First reduction behind a small toy motor, two per toy, 200,000 a year. All teeth are module 0.5, 20°. Axial places are measured outward from the gearbox's mid-plane.

The motor's 9-tooth pinion, shifted +0.4 module, lies 9.5 mm away and occupies 9 to 13 mm. The next wheel has 29 teeth, shifted −0.4, lies 10 mm away and occupies 7.4 to 9.3 mm. Ratios wanted: 9:29 in, 11:29 out.

This part runs free on a fixed 1.5 mm steel pin between stops at 7.15 and 11.55 mm, partly in a pocket 15.7 mm across. It turns at about 2,500 rpm, greased, and must survive a stall of 3.5 mN m at the motor.

Both sets of teeth go on one acetal moulding, so no joint has to carry torque between them. Acetal runs on the steel pin without a bush, in a 1.6 mm bore chamfered at both ends.

The 29-tooth wheel spans 9.6 to 11.4 mm. The 11-tooth pinion spans 7.25 to 9.6 mm and covers the whole face of the next wheel. That leaves 0.1 mm to the inner stop and 0.15 mm to the outer.

Eleven teeth would be undercut below a shift of (17 − 11) / 17 = 0.35 module, so the pinion gets +0.4. The wheel gets −0.4 to match the motor's pinion, which keeps the centre distance at the plain 9.5 mm. It comes out 15.1 mm across and clears the pocket.

At stall the pinion carries 3.5 × 29/9 / 2.75 = 4.1 N. Under its tooth roots 1.5 mm of solid plastic remains around the bore.

The model, in build123d:

```python
"""First gear."""

import math
from build123d import *

DRAFT = 0.6
ROUND_DRAFT = 1
LEAD_IN = 0.3  # chamfer at both ends of the bore
MODULE, PRESSURE_ANGLE, BACKLASH, SHIFT = 0.5, 20, 0.1, 0.4
FIRST_Z = 29
FIRST_PINION_Z = 11
SMALL_ADDENDUM = 0.8  # of the 11-tooth pinion, in modules; its tips are shortened from 1
PIN_D = 1.5
RUNNING_PLAY = 0.1  # of the greased bore on its pin, across the diameter
FIRST_PINION, FIRST_FACE = (7.25, 9.6), (9.6, 11.4)
SLOPE, ROUND_SLOPE = (math.tan(math.radians(angle)) for angle in (DRAFT, ROUND_DRAFT))


def polar(radius, angle, centre=(0, 0)):
    return centre[0] + radius * math.cos(math.radians(angle)), centre[1] + radius * math.sin(math.radians(angle))


def taper_pin(at, d, z0, z1, d1=None):
    """An upright round pin or hole from z0 to z1; it narrows toward z1 by the draft, or to d1."""
    length = abs(z1 - z0)
    end = d1 / 2 if d1 else d / 2 - length * ROUND_SLOPE
    plane = Plane((*at, z0), x_dir=(0.8, 0.6, 0), z_dir=(0, 0, z1 - z0))
    return Solid.make_cylinder(d / 2, length, plane) if end == d / 2 else Solid.make_cone(d / 2, end, length, plane)


def lead_in(at, d, z, way):
    """The chamfer at the mouth of a bore that runs up (1) or down (-1) from z."""
    return taper_pin(at, d + 2 * LEAD_IN, z, z + way * (LEAD_IN + 0.1), d - 0.2)


PIN_BORE = PIN_D + RUNNING_PLAY


def teeth(count, shift=0.0, addendum=1.0, backlash=BACKLASH):
    """The outline of an involute gear, with a tooth on +x."""
    angle, pitch = math.radians(PRESSURE_ANGLE), MODULE * count / 2
    base, tip, root = pitch * math.cos(angle), pitch + MODULE * (addendum + shift), pitch - MODULE * (1.25 - shift)
    involute = lambda a: math.tan(a) - a
    half = (MODULE * (math.pi / 2 + 2 * shift * math.tan(angle)) - backlash) / (2 * pitch) + involute(angle)
    start = max(base, root)
    flank = [(r, math.degrees(half - involute(math.acos(base / r)))) for r in (start, start + 0.4 * (tip - start), tip)]
    edges = []
    for k in range(count):
        turn = 360 * k / count
        rise, fall = ([polar(r, turn + way * a) for r, a in flank] for way in (-1, 1))
        gap = [polar(root, turn + flank[0][1]), polar(root, turn + 360 / count - flank[0][1])]
        edges += [Edge.make_three_point_arc(*rise), Edge.make_line(rise[2], fall[2]), Edge.make_three_point_arc(*fall[::-1]), Edge.make_line(*gap)]
        if start > root:
            edges += [Edge.make_line(fall[0], gap[0]), Edge.make_line(polar(root, turn - flank[0][1]), rise[0])]
    return Face(Wire(edges))


def small_teeth(count):
    return teeth(count, SHIFT, SMALL_ADDENDUM, 0)


pinion = small_teeth(FIRST_PINION_Z)
pinion_face = FIRST_PINION
wheel = teeth(FIRST_Z, -SHIFT)
wheel_face = FIRST_FACE

with BuildPart() as gear:
    for outline, (start, end) in ((pinion, pinion_face), (wheel, wheel_face)):
        with BuildSketch(Plane.XY.offset(start)):
            add(outline)
            Circle(PIN_BORE / 2, mode=Mode.SUBTRACT)
        extrude(amount=end - start)
    add([lead_in((0, 0), PIN_BORE, pinion_face[0], 1), lead_in((0, 0), PIN_BORE, wheel_face[1], -1)], mode=Mode.SUBTRACT)

result = gear.part
```
